Four screws raise a robot's load platform. This part holds their lower bearings, a central gear's hub and two guide rods. Datum: the middle of the steel base plate's top face, z up.

- Screw bearings: 35 mm outside, 15.9 high, at (±106.07, ±106.07), top faces at z = 20. Each takes 3.9 kN down and 1.1 kN up. A 21 mm cap turns under each and reaches down into a 26 mm hole in the base plate.
- Bearing covers: 60 mm across, three M4 screws on a 24 mm radius.
- Gear hub: 100 mm, pressed in at the centre, from z = 1 up.
- Guide rods: 25 mm at (±135, 0), standing on the base plate.
- A drive shaft's 21 mm end cap turns at (0, 122), down to z = 19; its screw head reaches z = 16.
- Four M6 pillars at (±45, ±146) carry a plate above.
- Base plate threads: M8 at (±138, ±45).
- Gears on the screws and hub mesh at 150 mm centres.
- Side ribs stand 324 mm apart.
- Indoors; 300 a year.

Everything here depends on where the bores lie. The gears mesh at fixed centres, and the screws must stand parallel to the rods. I mill the bed from 6061-T6 tooling plate and bore all seats in one set-up, so no fitter has to align anything.

The plate is 20 mm thick: 15.9 for the screw bearings and 4.1 for a ledge under them. The hole through the ledge is 29 mm, which clears the turning cap and leaves a ring 3 mm wide. At 3.9 kN it bears 3,900/302 = 13 MPa, and the steel base plate backs it from below.

The bed measures 310 x 320 mm. That fits between the ribs with 7 mm a side and leaves 7.5 mm of metal outside each rod. The rod seats are 25.02 mm, a close sliding fit. Chamfers of 0.6 mm lead hub, bearings and rods into their seats.

A 24 mm hole clears the drive shaft's cap. Threads for covers and pillars are blind, cut from the same side as the bores.

CAD program (CadQuery, mm):

```python
"""Lift bed."""

import math
import cadquery as cq


def sin(angle):
    return math.sin(math.radians(angle))


def cos(angle):
    return math.cos(math.radians(angle))


def tan(angle):
    return math.tan(math.radians(angle))


def grid(x, y, at=(0, 0)):
    """Four points, x and y to each side of a centre."""
    return [(at[0] + i * x, at[1] + j * y) for i in (-1, 1) for j in (-1, 1)]


def ring(radius, count, start=0, at=(0, 0)):
    return [(at[0] + radius * cos(start + 360 * k / count), at[1] + radius * sin(start + 360 * k / count)) for k in range(count)]


def pair(x, y):
    return [(-x, y), (x, y)]


PITCH = {3: 0.5, 4: 0.7, 5: 0.8, 6: 1, 8: 1.25, 10: 1.5, 12: 1.75}
CLEAR = {3: 3.4, 4: 4.5, 5: 5.5, 6: 6.6, 8: 9, 10: 11}
CAP_HEAD = {3: 5.5, 4: 7, 5: 8.5, 6: 10, 8: 13, 10: 16}
LEAD_IN = 0.6  # the chamfer at the mouth of a milled seat
MODULE, SUN_TEETH, SCREW_TEETH, PINION_TEETH = 2, 100, 50, 22  # the gears on the hub, the screws and the drive shaft
SCREW_AT = ring(MODULE * (SUN_TEETH + SCREW_TEETH) / 2, 4, 45)
LIFT_PINION_AT = (0, MODULE * (SUN_TEETH + PINION_TEETH) / 2)
GUIDE_AT = pair(135, 0)
BED_X, BED_Y, BED_T, BED_SCREWS, BED_RECESS = 155, 160, 20, grid(138, 45), 3
THRUST_D = 35
THRUST_W = 15.9
SUN_BORE = 100
# each screw's cover is turned to face the middle of the bed
COVER_SCREWS = [point for k, at in enumerate(SCREW_AT) for point in ring(24, 3, 90 + 225 + 90 * k, at)]
GUIDE_D = 25
PILLARS = grid(45, 146)
GUIDE_SEAT = GUIDE_D + 0.02


def blind_thread(thread, depth):
    """The thread, the tap drill three pitches deeper, and the drill's point."""
    core, floor = round(thread - PITCH[thread] + 0.01, 1) / 2, -depth - 3 * PITCH[thread]
    return (
        cq.Workplane("XZ")
        .polyline([(0, 0), (thread / 2, 0), (thread / 2, -depth), (core, -depth), (core, floor), (0, floor - core * tan(31))])
        .close()
        .revolve(360, (0, 0), (0, 1))
        .val()
    )


def tapped(points, thread, depth):
    """Cutters for tapped holes in the top of the bed."""
    cutter = blind_thread(thread, depth)
    return (
        cq.Workplane("XY", origin=(0, 0, BED_T))
        .pushPoints(points)
        .eachpoint(lambda loc: cutter.moved(loc), useLocalCoordinates=True)
    )


result = (
    cq.Workplane("XY")
    .box(2 * BED_X, 2 * BED_Y, BED_T, centered=(True, True, False))
    .faces(">Z")
    .workplane(origin=(0, 0, BED_T))
    .pushPoints([(0, 0)])
    .hole(SUN_BORE)
    .pushPoints(SCREW_AT)
    .cboreHole(29, THRUST_D, THRUST_W)
    .pushPoints(GUIDE_AT)
    .hole(GUIDE_SEAT)
    .faces(">Z")
    .edges("%CIRCLE")
    .chamfer(LEAD_IN)
    .pushPoints([LIFT_PINION_AT])
    .hole(24)
    .pushPoints(BED_SCREWS)
    .cboreHole(CLEAR[8], CAP_HEAD[8] + 2, BED_RECESS)
    .cut(tapped(COVER_SCREWS, 4, 8))
    .cut(tapped(PILLARS, 6, 11))
)
```
